- Lets the light of a small LED strip out through the underside of a quadcopter's arm, so that the pilot sees it from below and from the side.
- Datum: outer face of the arm's shell, at the window's middle; z inward.
- Window: slot with round ends through a 0.9 wall, 20.2 x 5.8 at the inner face, closing by 10 degrees a side toward the outside.
- LED strip: 27 x 4.6 x 0.8, with the LEDs facing the window. It has two 1.3 holes, 9.9 to each side of the window's middle, and relies on this part for its place.
- A rib of the upper shell comes down to z 2.7 on the strip's back.
- Knocks in landings; no glue or screws here.
- 400,000 a year.

The shell's rib already pushes toward the window, so the lens only has to fill the stack beneath it, and nothing else need fasten it. A flange 1 mm thick and 0.8 mm wider than the plug all round rests on the wall inside. With the 0.8 mm strip on top, the stack ends at z 2.7, just under the rib.

The plug tapers by 10 degrees like the window, with 0.1 mm of play, and stands 0.7 mm out of the shell, where its edge also sends light sideways. Clear polycarbonate takes the knocks there.

Behind the plug I hollow the lens out, which leaves a front wall of 1.05 mm and 1.55 mm of depth for the LEDs. Two 1.2 mm pegs on the flange, 19.8 mm apart, go through the strip's holes. The piece parts at its flange and needs no slides.

CAD program (OpenSCAD, mm):

```openscad
// Light lens.

$fn = 96;
eps = 0.01;

WALL = 0.9;
LENS_L = 20;
LENS_W = 5.6;
LENS_T = 1;
LENS_PROUD = 0.7;
LENS_FLANGE = 0.8;
LENS_DRAFT = 10;
LENS_PEG_D = 1.2;
LENS_PEG_X = 9.9;
STRIP_T = 0.8;
STRIP_Z = WALL + LENS_T;

// A slot of overall size l x w at z = 0 that narrows upwards.
module tapered_slot(l, w, h, taper) {
    hull()
        for (side = [-1, 1])
            translate([side * (l - w) / 2, 0, 0])
                cylinder(h = h, r1 = w / 2, r2 = w / 2 - h * tan(taper));
}

// Full size at high, narrowing down to low.
module lens_plug(grow, low, high) {
    translate([0, 0, high])
        mirror([0, 0, 1])
            tapered_slot(LENS_L + 2 * grow, LENS_W + 2 * grow, high - low, LENS_DRAFT);
}

module peg() {
    r = LENS_PEG_D / 2;
    top = STRIP_T + 0.5;
    rotate_extrude()
        polygon([[0, 0], [r, 0], [r, top - 0.3], [r - 0.2, top], [0, top]]);
}

module lens() {
    difference() {
        union() {
            lens_plug(0, -LENS_PROUD, WALL);
            translate([0, 0, WALL])
                tapered_slot(LENS_L + 2 * LENS_FLANGE, LENS_W + 2 * LENS_FLANGE, LENS_T, 3);
        }
        // the hollow, its draft carried on through the open face
        lens_plug(0.1 - LENS_T + eps * tan(LENS_DRAFT), LENS_T - LENS_PROUD + 0.05, STRIP_Z + eps);
    }
    for (side = [-1, 1])  // these place the light strip
        translate([side * LENS_PEG_X, 0, STRIP_Z])
            peg();
}

lens();
```
